Design the front half of a toy robot's head. Origin in the head's middle, z up, front -y; the back half meets it at y 0, on a ball of radius 33.6.

- The back half brings three 2.6 x 8 tapping screws, at x ±16.5, z -19, in wells that meet this half at y -8, and x 0, z 26.3, at y -5. The wells' floors are 2 thick, so 6 of each screw stands out. It has a rebate for a locating edge, 0.61 wide and 0.86 deep.
- A translucent visor covers x ±28.7, z -18.1 to 16.5; its top edge dips to 13.2 in the middle. Its two snap hooks, 6 wide and 8 long, with square barbs of 0.7, stand at its top and bottom middle. It must come off for service.
- Round ears, 21 across, sit at x ±34.6, z -12, tilted 13°. From each a fin, 4 wide, runs up the parting to z 12. A crest covers the top, about x ±15.
- The torso's deck is 1.3 thick, its top at z -33.5. Its halves close from front and back round a hexagonal hole, 8.1 to its corners; leads pass through.

110 N may press on the crest. 150,000 a year.

The head must take 110 N, hold a removable visor and close over the leads. I mould it in white ABS, 1.5 thick. The neck is a 34 mm ring; both halves together give about 150 mm² there, so the press makes only 0.7 MPa.

The ball's centre lies 0.8 behind the parting, which gives the skin about 1.4° of draft at its rim. A frame stands 1.3 proud round the visor's seat. The window behind it is a little smaller than the visor, with four lugs left in it to support the visor. Two ribs, 1.65 thick, catch the hooks. The barbs are square, and the gap beside each hook is only about 0.12 at the visor's edge, too thin for a blade that could bend the hook back by the 0.45 it needs. So a slot at each hook's middle, 3 wide and 1.1 deep from the visor's edge, runs through frame, wall and rib, and lets in a strip of spring steel 0.6 thick and 2.5 wide. Levered on the frame's edge, the strip frees first the upper hook, then the lower, while a suction cup draws the visor out. Each barb still bears on its rib for about 1.4 on either side of the slot; the 0.45 of rib left behind the slot carries nothing. The barbs lie about 10 behind the frame's face, too deep for a screwdriver, which thickens behind its tip.

Bosses of 5.2 with holes 10.5 deep take the screws. A lip, 0.8 high, enters the back half's rebate. It stops short of ears, crest and neck, which are open across the parting. Below the neck a hollow hexagon passes the deck and ends in a flange, which the torso traps when it closes.

The part in FreeCAD (millimetres):

```python
"""Helmet front."""

import math
import FreeCAD as App
import Part
from FreeCAD import Vector

RIB = 1.4
LIP, LIP_H = 0.55, 0.8  # each front shell has a lip, which stands in a rebate of its back shell
DRAFT = math.tan(math.radians(0.7))  # ribs, bosses and pockets
LEAN = math.tan(math.radians(1.2))  # outer skins
REACH = 45  # further from the parting than any shell
GROOVE = 0.32  # depth of the panel lines
SEAT = 0.35
CEMENT = 0.05
PILOT_D = 2.1
BOSS_D = 5.2

HEAD_R, HEAD_WALL = 33.6, 1.5
HEAD_SET = 0.8  # the half is a ball whose middle lies this far past the parting
NECK_D, NECK_Z, NECK_TOP = 34, -33.3, -25
SPIGOT_R, SPIGOT_BORE, SPIGOT_FLANGE, SPIGOT_Z = 8, 6.3, 10.3, -35.3  # hexagons, but the flange is a rectangle
VISOR_BROW = [(0, 13.2), (6, 13.1), (11.7, 12.7)]
VISOR_SIDE = [(17.2, 16.5), (24.2, 9.5), (28.7, 0), (28.1, -6), (25.4, -12.4)]
VISOR_CHIN = [(0, -18.1), (16.3, -16.3), VISOR_SIDE[-1]]
VISOR_HOOKS = [(VISOR_BROW[0][1], 1), (VISOR_CHIN[0][1], -1)]  # the edge that each stands at, and the way of its barb
HOOK_W = 6
HOOK_L = 8
RELEASE_W, RELEASE_DEEP = 3, 1.1  # the slot at each hook's middle, for a steel strip 2.5 x 0.6 that bends the hook free
VISOR_LUGS = [(23.5, 7.5), (-23.5, 7.5), (16.3, -15), (-16.3, -15)]
FRAME_BROW = [(0, 18.2), (4, 18.2), (8.6, 18.1)]
FRAME_SIDE = [(16.5, 22.5), (25.7, 13.6), (31.2, 1.5), (30.6, -7), (27.3, -14.5)]
FRAME_CHIN, FRAME_PROUD = [(0, -21.3), (17.5, -19.3), FRAME_SIDE[-1]], 1.3
JAW_LINE = [(23.8, -18.6), (20.4, -22.4), (16.6, -26)]
CREST = [(7.8, 18.8), (14.4, 25.5), (15.4, 40)]
CREST_GAP = 0.14
TEMPLE_RIBS, TEMPLE_PROUD = [(33, 37), (42, 46), (51, 55), (60, 92)], 1.5  # degrees from the top
EAR_AT, EAR_TILT, EAR_D, EAR_L = Vector(34.6, 0, -12), 13, 21, 11
EAR_FIN_W, EAR_FIN_TOP = 4, 12
HEAD_SCREWS = [(16.5, -19, -8), (-16.5, -19, -8), (0, 26.3, -5)]  # x, z, and the y where boss and well meet
FORWARD = Vector(0, -1, 0)


def front_half(shape):
    """What lies in front of the parting."""
    return shape.common(Part.makeBox(120, 60, 120, Vector(-60, -60, -60))).Solids[0]


def spline(points):
    curve = Part.BSplineCurve()
    curve.interpolate(points)
    return curve.toShape()


def block(xs, ys, zs):
    return Part.makeBox(xs[1] - xs[0], ys[1] - ys[0], zs[1] - zs[0], Vector(xs[0], ys[0], zs[0]))


def grown(corners, by):
    """A polygon with every side moved outward."""
    sides = list(zip(corners, corners[1:] + corners[:1]))
    turn = math.copysign(1, sum(a[0] * b[1] - a[1] * b[0] for a, b in sides))
    ways = [Vector(b[0] - a[0], b[1] - a[1], 0).normalize() for a, b in sides]
    outs = [Vector(w.y * turn, -w.x * turn, 0) for w in ways]
    moved = []
    for p, a, b in zip(corners, outs[-1:] + outs, outs):
        shift = (a + b) * (by / (1 + a.dot(b)))
        moved.append((p[0] + shift.x, p[1] + shift.y))
    return moved


def drafted(corners, tip, root):
    """A polygon of (x, z) at y = `tip`, carried to y = `root` with draft."""
    wires = []
    for points, y in ((corners, tip), (grown(corners, DRAFT * abs(root - tip)), root)):
        wires.append(Part.makePolygon([Vector(x, y, z) for x, z in points + points[:1]]))
    return Part.makeLoft(wires, True, True)


def square(us, vs):
    return [(us[0], vs[0]), (us[1], vs[0]), (us[1], vs[1]), (us[0], vs[1])]


def hexagon(r, low, high):
    """An upright hexagonal prism, r to its corners."""
    turns = [math.radians(60 * k) for k in range(6)]
    points = [Vector(r * math.cos(a), r * math.sin(a), low) for a in turns]
    return Part.Face(Part.makePolygon(points + points[:1])).extrude(Vector(0, 0, high - low))


def flipped(points):
    return [(-x, z) for x, z in reversed(points)]


def both(points):
    """A line and its mirror image about x = 0, as one."""
    return flipped(points) + points[points[0][0] == 0:]


def outline(*runs):
    """A wire through runs of points: each run a spline, with straight lines between the runs."""
    edges = []
    for run, after in zip(runs, runs[1:] + runs[:1]):
        edges.append(spline([Vector(x, 0, z) for x, z in run]))
        if run[-1] != after[0]:
            start, end = Vector(run[-1][0], 0, run[-1][1]), Vector(after[0][0], 0, after[0][1])
            edges.append(Part.LineSegment(start, end).toShape())
    return Part.Wire(edges)


def flared(wire, growth, start):
    """A prism that grows by that share of its size each millimetre from where the skin lies (30 off the parting)."""
    middle = wire.optimalBoundingBox().Center
    wires = [wire.scaled(1 + growth * (y - 30), middle).translated(FORWARD * y) for y in (start, REACH)]
    return Part.makeLoft(wires, True, True)


def panel_line(points, depth):
    """A V groove in the ball, along a line drawn in x and z; it leans toward the pull of the mould."""
    path, count, vees = spline([Vector(x, 0, z) for x, z in points]), 2 * len(points), []
    first, last = path.ParameterRange
    for k in range(count + 1):
        at = first + (last - first) * k / count
        way = path.tangentAt(at)
        spot = path.valueAt(at) + way * (0.3 * ((k == count) - (k == 0)))
        spot.y = HEAD_SET - math.sqrt(HEAD_R ** 2 + HEAD_SET ** 2 - spot.x ** 2 - spot.z ** 2)
        normal = (spot - Vector(0, HEAD_SET, 0)).normalize()
        along = (way - FORWARD * (way.dot(normal) / FORWARD.dot(normal))).normalize()
        up = normal + FORWARD * 0.4
        up = (up - along * up.dot(along)).normalize()
        root = spot - normal * depth
        across = along.cross(up) * 1.5
        vees.append(Part.makePolygon([root, root + up * 1.6 + across, root + up * 1.6 - across, root]))
    return Part.makeLoft(vees, True)


def other_hand(shape):
    return shape.mirror(Vector(0, 0, 0), Vector(1, 0, 0))


def pair(*shapes):
    return [*shapes, *map(other_hand, shapes)]


def boss(x, z, y):
    """A screw's boss: BOSS_D across at its tip, with draft toward its root."""
    length = REACH + y
    return Part.makeCone(BOSS_D / 2, BOSS_D / 2 + DRAFT * length, length, Vector(x, y, z), FORWARD)


def pilot(x, z, y, length):
    """The cored hole that a screw taps: PILOT_D across at half its depth, with a lead-in."""
    taper = DRAFT * length / 2
    r = PILOT_D / 2
    profile = [(0, 0), (r + taper + 0.25, 0), (r + taper, 0.4), (r - taper, length), (0, length), (0, 0)]
    face = Part.Face(Part.makePolygon([Vector(x + out, y - deep, z) for out, deep in profile]))
    return face.revolve(Vector(x, y, z), FORWARD, 360)


def ball(inset=0.0, flatter=0.0):
    """Half of the helmet's ball."""
    behind = HEAD_SET + flatter
    sphere = Part.makeSphere(math.hypot(HEAD_R - inset, behind))
    turn = App.Rotation(Vector(0, 1, 0), Vector(0, 0, 1), Vector(1, 0, 0))
    sphere.Placement = App.Placement(Vector(0, behind, 0), turn)
    return front_half(sphere)


def neck(inset=0.0):
    """Half of the neck, drafted all round, its flat ends too."""
    r, wires, spans = NECK_D / 2 - inset, [], 20
    for z, lean in ((NECK_Z + inset, LEAN), (NECK_TOP - inset, -LEAN)):
        points = []
        for i in range(spans + 1):
            angle = math.pi * i / spans
            y = r * math.sin(angle)
            points.append(Vector((r - 1.5 * LEAN * y) * math.cos(angle), -y, z + lean * y))
        wires.append(Part.Wire([spline(points), Part.LineSegment(points[-1], points[0]).toShape()]))
    return Part.makeLoft(wires, True, True)


def face_plate(brow, cheek, chin):
    return outline(both(brow), cheek, both(chin)[::-1], flipped(cheek))


def visor_outline(scale):
    return face_plate(VISOR_BROW, VISOR_SIDE, VISOR_CHIN).scaled(scale, Vector(0, 0, 0))


def helmet_openings():
    """Ears, their fins and the neck's bore: all lie across the parting."""
    tilt = math.radians(90 + EAR_TILT)
    inward = Vector(-math.sin(tilt), 0, -math.cos(tilt))
    ear = Part.makeCone(EAR_D / 2 + CEMENT, (EAR_D - 1.2 + 2 * CEMENT - 0.05) / 2, EAR_L + 0.5, EAR_AT, inward)
    fin = block((28, 38), (-EAR_FIN_W / 2 - CEMENT, EAR_FIN_W / 2 + CEMENT), (-6, EAR_FIN_TOP + CEMENT))
    return [*pair(ear, fin), hexagon(SPIGOT_BORE, -45, -28)]


def helmet_skin():
    skin = ball().fuse(neck()).removeSplitter()
    skin = skin.cut(pair(panel_line(JAW_LINE, GROOVE)))
    added = []
    for first, last in TEMPLE_RIBS:  # they fade into the ball away from the seam
        corners = [(r * math.sin(math.radians(a)), r * math.cos(math.radians(a)))
                   for r, a in ((28, first), (40, first), (40, last), (28, last))]
        added += pair(drafted(corners, -20, 1).common(ball(-TEMPLE_PROUD, 3)).Solids[0])
    added.append(front_half(hexagon(SPIGOT_R, SPIGOT_Z - RIB / 2, NECK_Z + 1)))
    flange = square((-SPIGOT_FLANGE, SPIGOT_FLANGE), (SPIGOT_Z - RIB + 0.1, SPIGOT_Z - 0.1))
    added.append(drafted(flange, -(SPIGOT_FLANGE - 1.4), 0))
    for shape in added:
        skin = skin.fuse(shape).removeSplitter()
    crest_seat = drafted(grown(both(CREST), CREST_GAP), 1, -REACH)
    return skin.cut(crest_seat.cut(ball(SEAT)))


def helmet_seam():
    """The lip on the rim. It stops short of the crest's seat, the ears and the neck."""
    top, ys = HEAD_R + 5, (-1, LIP_H + 1)
    origin, back = Vector(0, 0, 0), Vector(0, 1, 0)
    lip = Part.makeCylinder(HEAD_R - HEAD_WALL + LIP, LIP_H, origin, back)
    lip = lip.cut(Part.makeCylinder(HEAD_R - HEAD_WALL + 0.03, LIP_H, origin, back))
    return lip.cut([
        block((-16.8, 16.8), ys, (0, top)),
        block((-top, top), ys, (-23.3, EAR_FIN_TOP + 1.3)),
        block((-15, 15), ys, (-top, -23)),
    ])


def catch_y(edge):
    """Where a hook of the visor catches."""
    return HEAD_SET - math.sqrt((HEAD_R - SEAT) ** 2 - edge ** 2) + HOOK_L


catches, notches, releases = [], [], []
for edge, way in VISOR_HOOKS:
    y = catch_y(edge)
    catches.append(drafted(square((-HOOK_W / 2 - 1.2, HOOK_W / 2 + 1.2), sorted((edge + way * 0.05, edge + way * 1.7))), y, -REACH))
    notches.append(drafted(square((-HOOK_W / 2 - 0.3, HOOK_W / 2 + 0.3), sorted((edge - way * 2.5, edge + way * 0.12))), y - 12, y + 1))
    releases.append(drafted(square((-RELEASE_W / 2, RELEASE_W / 2), sorted((edge, edge + way * RELEASE_DEEP))), y - 12, y + 1))

window = Part.Face(visor_outline(0.95).translated(FORWARD * 14)).extrude(FORWARD * (REACH - 14))
window = window.cut([Part.makeCylinder(2.4, REACH + 1, Vector(x, 0, z), FORWARD) for x, z in VISOR_LUGS])

shell = helmet_skin()
frame = flared(face_plate(FRAME_BROW, FRAME_SIDE, FRAME_CHIN), -0.001, 5)
shell = shell.fuse(frame.common(ball(-FRAME_PROUD))).removeSplitter()
room = ball(HEAD_WALL).fuse(neck(HEAD_WALL)).removeSplitter()
shell = shell.cut(room.cut(catches + [boss(*screw) for screw in HEAD_SCREWS]))
shell = shell.fuse(helmet_seam()).removeSplitter()
shell = shell.cut(flared(visor_outline(1.004), 0.0015, 5).cut(ball(SEAT + CEMENT)))
shell = shell.cut(window.cut(ball(HEAD_WALL + 1)))
# Tall bosses are cored deeper than their screws go.
shell = shell.cut(helmet_openings() + notches + releases + [pilot(*screw, 10.5) for screw in HEAD_SCREWS])

result = shell.removeSplitter()
Part.show(result)
```
